- Half of one bay of an overhead drip pan. Two alike, one turned by half a turn, are welded at the bay's middle.
- Datum: the seam (x = 0) and the underside of the pan's centre line (z = 0).
- Hangers 2,450 mm apart: each half ends at x = 1,225, where the next bay begins.
- A lap of 1.9 mm sheet, bedded in sealant, covers that joint from inside and reaches back to x = 1,186. The saddle's screws pass through it.
- Hanger saddle: 964 mm between its sides, M6 threads at x = 1,197, z = 42. It has room for a 32 mm drain boss at x = 1,173, 24 mm beside the centre line.
- Loader arms pass at the seam, 46 mm off the pan's centre line. They need 440 mm clear across and 690 mm along, with a 2 mm rim fitted.
- Coolant drips and splashes; it must run to the drain.
- The press brake takes 1,250 mm.
- 480 a year.

The bay is halved because of the brake: each half is 1,224 mm long, which leaves 1 mm to the bays' joint line.

DC01 sheet, 1.9 mm thick, is cut by laser with all its openings and then folded. The walls are 273 mm high. They are the girders between the hangers, and lips turned 32 mm in and 22 mm down stiffen their tops. The lips are bent first, then the centre line, and the wall feet last, while the brake can still reach each bend.

The pan is 962 mm over the walls, and its saddles are 964 mm between their sides, so it drops in with 1 mm of play on each side. At the full 964 mm, a fold half a millimetre out would keep it from dropping in. The screws then draw the walls out to the saddle. The lap lies between the walls, so its designer is asked to bring it down by the same 2 mm, from 960.2 to 958.2 mm over its sides. It lies in the next bay's pan too, whose designer is asked for the same 962 mm.

The floor falls 2° to the centre line. The drain hole lies 24 mm beside it, so the boss sits on flat sheet clear of the bend. The price is a film under 1 mm deep that stays in the pan.

The opening is 536 mm wide and 350 mm long in this half. It is centred on the pan, although the arms aren't, so that one piece serves both sides of the seam.

The model, in FreeCAD:

```python
"""Pan station half."""

import math
import FreeCAD as App
import Part
from FreeCAD import Vector

GAUGE_14 = 1.9
GAUGE_11 = 3.04
PLATE_6 = 6.35
PLATE_10 = 9.53
PLATE_13 = 12.7
RIGHT = Vector(1, 0, 0)
BACK = Vector(0, 1, 0)
CLEAR = {3: 3.4, 4: 4.5, 5: 5.5, 6: 6.6, 8: 9, 10: 11, 12: 13.5, 16: 17.5}
STATION_HALF = 1225
PAN_W = 962  # 2 mm less than between the saddle's sides, so that the folded pan drops in
PAN_H = 290
PAN_FALL = 2
PAN_LIP = 32
PAN_HEM = 22
PAN_GAP = 1
PAN_SCREW_X = 28
PAN_SCREW_Z = 42
OPENING_L = 700
OPENING_W = 536
DRAIN_X = 52
DRAIN_Y = 24
DRAIN_D = 18
BEND_R = {GAUGE_14: 4, GAUGE_11: 3.5, PLATE_6: 6.5, PLATE_10: 19, PLATE_13: 25}


def about(size, middle=0):
    return middle - size / 2, middle + size / 2


def block(x, y, z):
    return Part.makeBox(x[1] - x[0], y[1] - y[0], z[1] - z[0], Vector(x[0], y[0], z[0]))


def mirrored(half):
    """A whole outline from one half."""
    return [*half, *[(-y, z) for y, z in half[::-1] if y]]


def rounded(points, radius):
    """Edges of an open polyline with its corners rounded."""
    edges = []
    start = points[0]
    for before, corner, after in zip(points, points[1:], points[2:]):
        u = (corner - before).normalize()
        v = (after - corner).normalize()
        half_turn = u.getAngle(v) / 2
        setback = radius * math.tan(half_turn)
        first = corner - u * setback
        middle = corner + (v - u).normalize() * (radius / math.cos(half_turn) - radius)
        last = corner + v * setback
        edges.append(Part.LineSegment(start, first).toShape())
        edges.append(Part.Arc(first, middle, last).toShape())
        start = last
    edges.append(Part.LineSegment(start, points[-1]).toShape())
    return edges


def folded_section(path, t):
    """Sheet that lies on the left of a path which only turns left."""
    path = [Vector(0, y, z) for y, z in path]
    normals = [Vector(0, a.z - b.z, b.y - a.y).normalize() for a, b in zip(path, path[1:])]
    inner = [p + (m + n) * (t / (1 + m.dot(n))) for p, m, n in zip(path, normals[:1] + normals, normals + normals[-1:])]
    edges = rounded(path, BEND_R[t] + t)
    edges.append(Part.LineSegment(path[-1], inner[-1]).toShape())
    edges.extend(rounded(inner[::-1], BEND_R[t]))
    edges.append(Part.LineSegment(inner[0], path[0]).toShape())
    return Part.Face(Part.Wire(edges))


FALL = math.tan(math.radians(PAN_FALL))
PAN_FOLD = (mirrored([(PAN_LIP - PAN_W / 2, PAN_H - PAN_HEM), (PAN_LIP - PAN_W / 2, PAN_H), (-PAN_W / 2, PAN_H), (-PAN_W / 2, FALL * PAN_W / 2), (0, 0)]), GAUGE_14)

length = STATION_HALF - PAN_GAP
hanger = STATION_HALF
opening = OPENING_L

pan = folded_section(*PAN_FOLD).extrude(RIGHT * length)

for x in about(2 * PAN_SCREW_X, hanger):
    if x < length:
        pan = pan.cut(Part.makeCylinder(CLEAR[6] / 2, 2 * PAN_W, Vector(x, -PAN_W, PAN_SCREW_Z), BACK))

drain = Vector(hanger - DRAIN_X, DRAIN_Y, FALL * DRAIN_Y)
drain_up = Vector(0, -FALL, 1).normalize()
pan = pan.cut(Part.makeCylinder(DRAIN_D / 2, GAUGE_14 + 2, drain - drain_up, drain_up))

pan = pan.cut(block(about(opening), about(OPENING_W), about(PAN_H)))

result = pan
Part.show(result)
```
